We need the left wall of a switchgear cabinet, with its ventilation. The wall fills an opening 440 mm wide and 422 mm high in a frame of 40 mm square tube that is already welded, so the opening will vary slightly. Its face should lie 1 mm behind the tubes' outer faces and show an even seam.

Two bought units snap in from outside, each with a body 91.6 mm square and a 116.5 mm bezel. Seen from the middle of the opening, the filter fan sits 110 mm toward the front and 110 mm down. The outlet filter sits 60 mm toward the rear and 120 mm up. The fan weighs 400 g and reaches 50 mm inward.

Apart from these and the fan's lead, the wall carries nothing. It stands indoors in a workshop, and air should enter only through the filters. Volume is 50 a year, without press tools.

Only a 400 g fan and a lighter filter hang on this wall, so 1.5 mm DC01 sheet is enough. Laser cutting and folding need no tool of their own at 50 a year.

Four lips, 18 mm deep, stiffen the sheet and give it a surface to be welded to the tubes from inside, out of sight. They are folded 3° short of square. Over the lips' edges the panel measures the full 440 × 422 mm, but each side of the face is 18 × tan 3° = 0.9 mm further in. The face therefore enters a slightly uneven opening easily. As the panel is tapped home, the lips close against the tubes and centre it, which leaves a seam of about 1 mm all round. The seam is sealed before coating.

The corners are relieved so that the four folds don't collide. Each relief leaves a hole about 4.4 mm square between the panel and the tubes. These four holes must be filled with sealer along with the seam, or air gets in past the filters.

Both cut-outs are 92 mm square, 0.2 mm clear of the units' bodies on each side. The bezels hide their edges.

The model, in OpenSCAD:

```openscad
// Vent panel.

$fn = 96;

SHEET = 1.5;
CUT_R = 1;
CAB_D = 520;
TUBE = 40;
OPENING_D = CAB_D - 2 * TUBE;
OPENING_H = 422;
PANEL_LIP = 18;
PANEL_FLARE = 3;
VENT_CUT = 92;
VENT_FAN = [110, -110];  // on the left panel
VENT_OUTLET = [-60, 120];

eps = 0.01;

module rounded(w, h, r) {
    offset(r) square([w - 2 * r, h - 2 * r], center = true);
}

// The section of a sheet with a lip bent down at each end, w over the lips' edges. Inside radius t.
module folded(w, lip, flare, t = SHEET) {
    inset = lip * tan(flare);
    bend = [w / 2 - inset - 2 * t * tan((90 - flare) / 2), -2 * t];
    steps = $fn / 4;
    angles = [for (i = [0 : steps]) flare + (90 - flare) * i / steps];

    // each half runs 1 past the middle
    for (side = [0, 1])
        mirror([side, 0])
            polygon(concat(
                [[w / 2, -lip]],
                [for (a = angles) bend + 2 * t * [cos(a), sin(a)]],
                [[-1, 0], [-1, -t]],
                [for (i = [steps : -1 : 0]) bend + t * [cos(angles[i]), sin(angles[i])]],
                [[w / 2 - t * cos(flare), -lip - t * sin(flare)]]
            ));
}

// A sheet with its face on z = 0 and four lips folded down, w by h over their edges; the corners are relieved.
module tray(w, h, lip, flare = 0) {
    inset = lip * tan(flare);
    relief = 4 * SHEET + 1 + 2 * inset;

    rotate([90, 0, 0])
        linear_extrude(h - relief, center = true)
            folded(w, lip, flare);
    rotate([90, 0, 90])
        linear_extrude(w - relief, center = true)
            folded(h, lip, flare);
}

// Its face is 2 smaller than its opening in the welded frame, and goes in first; tapped home, the open lips close on the tubes.
module panel(w, h) {
    tray(w, h, PANEL_LIP, PANEL_FLARE);
}

difference() {
    panel(OPENING_D, OPENING_H);
    for (place = [VENT_FAN, VENT_OUTLET])
        translate([place[0], place[1], -SHEET - eps])
            linear_extrude(SHEET + 2 * eps)
                rounded(VENT_CUT, VENT_CUT, CUT_R);
}
```
